Dust box of a robot vacuum, lifted out by hand. Origin on the robot's centreline at the bay's floor; x right, y ahead, z up, in mm.

- Bay: x -95 to 78, y -58.5 to 16.5, z to 37.5 with a 3 mm cover and seal. Rear corners cut off: (78, -28) to (36, -58.5), and at 45 degrees just outside (-92, -35) to (-69, -58).
- Air in from below: x ±28, y -2 to 12; a rubber flap closes it on top, 17 up.
- Air out below: x ±33, y -54.6 to -48.4.
- Filter, 70 x 12 x 32, upright at y -46 to -34.
- Emptying port, 18 x 17, centred at (-73, -39, 10.5), facing outward and 45 degrees down; a rubber flap, 22 x 21 x 1, stuck on outside along its upper edge, closes it until the dock's suction opens it.
- Bay magnets, 10 x 2: (±55, -6), (±46.5, -37).
- Cover hooks: 12 wide at y -12, catching at z 21.
- At least 240 ml of dust; 20 kPa suction if blocked. Must show its filling.
- 300,000 a year.

The owner should see the dust, and the box gets dropped, so it is clear polycarbonate. Moulded, with its rim as the parting line and 1 degree of draft, it comes out of a tool without slides. Even the port in the slanted corner is cored straight up.

Walls and floor are 2 mm. If the inlet blocks, 20 kPa on the floor, taken as a strip over 72 mm, gives 19 MPa, which polycarbonate carries well.

Air enters through a chimney that ends 17 mm above the underside, so settled dust doesn't reach the flap until it is 15 mm deep. The filter slides down between two channels, whose walls also fence off the clean space over the outlet. What remains for dust is about 250 ml.

Four seats in the underside take 10 mm magnets opposite the bay's. At each side a ledge catches the cover's hook, and the wall below is set back so a fingertip fits behind the hook.

The model, in build123d:

```python
"""Bin. Holds about 250 ml of dust. The bay's floor lies at z = 39 here."""

from math import cos, radians, sin, sqrt, tan
from build123d import *

SIDES = (1, -1)  # right, left
THICK = 3.5
DRAFT = 1
INLET = (-28, 28, -2, 12, 4)
BIN_X = (75.5, -92)
BIN_FRONT = 16
BIN_REAR = -58
BIN_FLOOR = 39
BIN_TOP = 73.2
BIN_WALL = 2
CHIMNEY_TOP = BIN_FLOOR + 17
BIN_MAGNETS = [(s * x, y) for x, y in ((55, -6), (46.5, -37)) for s in SIDES]
HOOK_Y = -12
HOOK_HALF = 6
HOOK_Z = 60
FILTER, OUTLET, INLET_MOUTH = (-35, 35, -46, -34), (-33, 33, -54.6, -48.4, 2), (-28, 28, -2, 10.2, 4)
PORT_CORNER, PORT_WAY, PORT_RUN, PORT = (-80.5, -46.5), 225, 21, (-9, 9, -8.5, 8.5, 3)  # the emptying port lies in a face at 45 degrees under the bin's rear corner


class Via(tuple):
    """A point that an arc passes between two corners of an outline."""


def polar(r, angle, centre=(0, 0)):
    return centre[0] + r * cos(radians(angle)), centre[1] + r * sin(radians(angle))


def facing_up(wire):
    face = Face(wire)
    return face if face.normal_at().Z > 0 else Face(Wire([e.reversed() for e in wire.order_edges()[::-1]]))


def outline(*points):
    """A flat outline through corners (x, y) or (x, y, radius)."""
    edges, ring = [], [*points, points[0]]
    for k, point in enumerate(points):
        if isinstance(point, Via):
            edges.append(Edge.make_three_point_arc(ring[k - 1][:2], tuple(point), ring[k + 1][:2]))
        elif not isinstance(ring[k + 1], Via):
            edges.append(Edge.make_line(point[:2], ring[k + 1][:2]))
    face = Face(Wire(edges))
    for x, y, radius in (p for p in points if len(p) == 3 and p[2] > 0):
        face = face.fillet_2d(radius, [face.vertices().sort_by_distance((x, y, 0))[0]])
    return facing_up(face.outer_wire())


def oblong(x0, x1, y0, y1, radius=0, grow=0):
    x0, x1, y0, y1, radius = min(x0, x1) - grow, max(x0, x1) + grow, y0 - grow, y1 + grow, radius and radius + grow
    return outline((x0, y0, radius), (x1, y0, radius), (x1, y1, radius), (x0, y1, radius))


def grown(face, by):
    return facing_up(face.outer_wire().offset_2d(by))


def rise(outlines, z0, z1, draft=0, mode=Mode.ADD, on=Plane.XY):
    """Extrudes outlines from z0 to z1 of a plane; with draft they narrow toward z1."""
    faces = [on.location * Pos(0, 0, z0) * (face if z1 > z0 else -face) for face in (outlines if isinstance(outlines, list) else [outlines])]
    return extrude(faces, amount=abs(z1 - z0), taper=draft, mode=mode)


def sink(outlines, z0, z1, draft=0, on=Plane.XY):
    return rise(outlines, z0, z1, draft, Mode.SUBTRACT, on)


def turned(profile, places=((0, 0),), mode=Mode.ADD):
    """Revolves a profile of (r, z) about an upright axis at each place."""
    solid = revolve(Plane.XZ.location * outline(*profile), Axis.Z, mode=Mode.PRIVATE)
    if mode == Mode.PRIVATE:
        return Pos(*places[0]) * solid
    return add([Pos(*place) * solid for place in places], mode=mode)


def post(places, d, z0, z1, draft=0.6, mode=Mode.ADD):
    """Round posts from z0, of diameter d at their free end z1."""
    return turned([(0, z0), (d / 2 + abs(z1 - z0) * tan(radians(draft)), z0), (d / 2, z1), (0, z1)], places, mode)


def bore(places, d, z0, z1, draft=0):
    return post(places, d, z0, z1, draft, Mode.SUBTRACT)


def bin_plan(grow=0, wider=0):
    right, left = BIN_X[0] + wider, BIN_X[1] - wider
    (x, y), side = PORT_CORNER, PORT_CORNER[1] - BIN_REAR
    return grown(outline((right, BIN_FRONT, 10), (-74, BIN_FRONT, 10), (left, 4, 10), (left, y + x - left, 6), (x + side, BIN_REAR, 6), (36, BIN_REAR, 10), (right, -28, 10)), grow or 1e-9)


def port_frame():
    """In the middle of the bin's slanted face: y runs down it, z out of the bin."""
    way = Vector(*polar(1, PORT_WAY))
    return Plane(origin=Vector(*PORT_CORNER, BIN_FLOOR + PORT_RUN / 2) - way * PORT_RUN / 2, x_dir=(*polar(1, PORT_WAY - 90), 0), z_dir=way - Vector(0, 0, 1))


def beyond_port(z):
    """All that lies more than z outside the bin's slanted face."""
    return rise(oblong(-300, 300, -300, 300), z, 300, mode=Mode.PRIVATE, on=port_frame())


def at_bin_sides(u0, u1, half, radius=0):
    """An outline at each of the cover's hooks, with u outward from the bin's side."""
    return [oblong(x + s * u0, x + s * u1, HOOK_Y - half, HOOK_Y + half, radius) for s, x in zip(SIDES, BIN_X)]


def bin_hollow():
    room = rise(bin_plan(-BIN_WALL), BIN_TOP, BIN_FLOOR + BIN_WALL, DRAFT, Mode.PRIVATE)
    return room - beyond_port(-BIN_WALL) - rise(at_bin_sides(-4 - BIN_WALL, 5, HOOK_HALF + 2 + BIN_WALL, 3), BIN_FLOOR, HOOK_Z + BIN_WALL, DRAFT, Mode.PRIVATE)


def port_bore():
    """The port is cored upright through the slanted face."""
    x0, x1, y0, y1, radius = PORT
    plan = Pos(*tuple(port_frame().origin)[:2]) * Rot(0, 0, PORT_WAY - 90) * oblong(x0, x1, y0 / sqrt(2), y1 / sqrt(2), radius)
    return rise(plan, BIN_FLOOR, BIN_FLOOR + PORT_RUN, 0.6, Mode.PRIVATE)


x0, x1, y0, y1 = FILTER
with BuildPart() as dust_bin:
    rise(bin_plan(), BIN_TOP, BIN_FLOOR, DRAFT)
    add(beyond_port(0), mode=Mode.SUBTRACT)
    # Ledges for the cover's hooks, and under them room for a fingertip behind each hook's tab
    rise(at_bin_sides(-1, 0.8, HOOK_HALF + 1), BIN_TOP, HOOK_Z, 0.6)
    sink(at_bin_sides(-4, 5, HOOK_HALF + 2, 1.5), BIN_FLOOR, HOOK_Z, DRAFT)
    add(bin_hollow(), mode=Mode.SUBTRACT)
    post(BIN_MAGNETS, 13, BIN_FLOOR + BIN_WALL, BIN_FLOOR + THICK)
    bore(BIN_MAGNETS, 10.1, BIN_FLOOR, BIN_FLOOR + 2)
    with BuildPart():
        # The inlet's chimney; the filter slides down between two channels, which wall the clean room off
        rise(oblong(*INLET, grow=2.2), BIN_FLOOR, CHIMNEY_TOP, DRAFT)
        rise(oblong(INLET[0] + 2, INLET[1] - 2, INLET[3], BIN_FRONT + 2), BIN_FLOOR, CHIMNEY_TOP, DRAFT)
        channel = lambda s, *wall: outline((s * 31, y0 - 1.9), *wall, (s * (x1 + 1.9), y1 + 1.9), (s * 31, y1 + 1.9), (s * 31, y1), (s * x1, y1), (s * x1, y0), (s * 31, y0))
        rise([channel(1, (60, y0 - 1.9), (60, y0), (x1 + 1.9, y0)), channel(-1, (x0, y0 - 1.9), (x0, BIN_REAR), (x0 - 1.9, BIN_REAR))], BIN_FLOOR + BIN_WALL, BIN_TOP, 0.5)
        rise(bin_plan(-0.8), BIN_TOP, BIN_FLOOR, DRAFT, Mode.INTERSECT)
    loft([Pos(0, 0, BIN_FLOOR) * oblong(*INLET, grow=0.3), Pos(0, 0, CHIMNEY_TOP) * oblong(*INLET_MOUTH)], mode=Mode.SUBTRACT)
    sink(oblong(*OUTLET), BIN_FLOOR, BIN_FLOOR + BIN_WALL)
    add(port_bore(), mode=Mode.SUBTRACT)

result = dust_bin.part
```
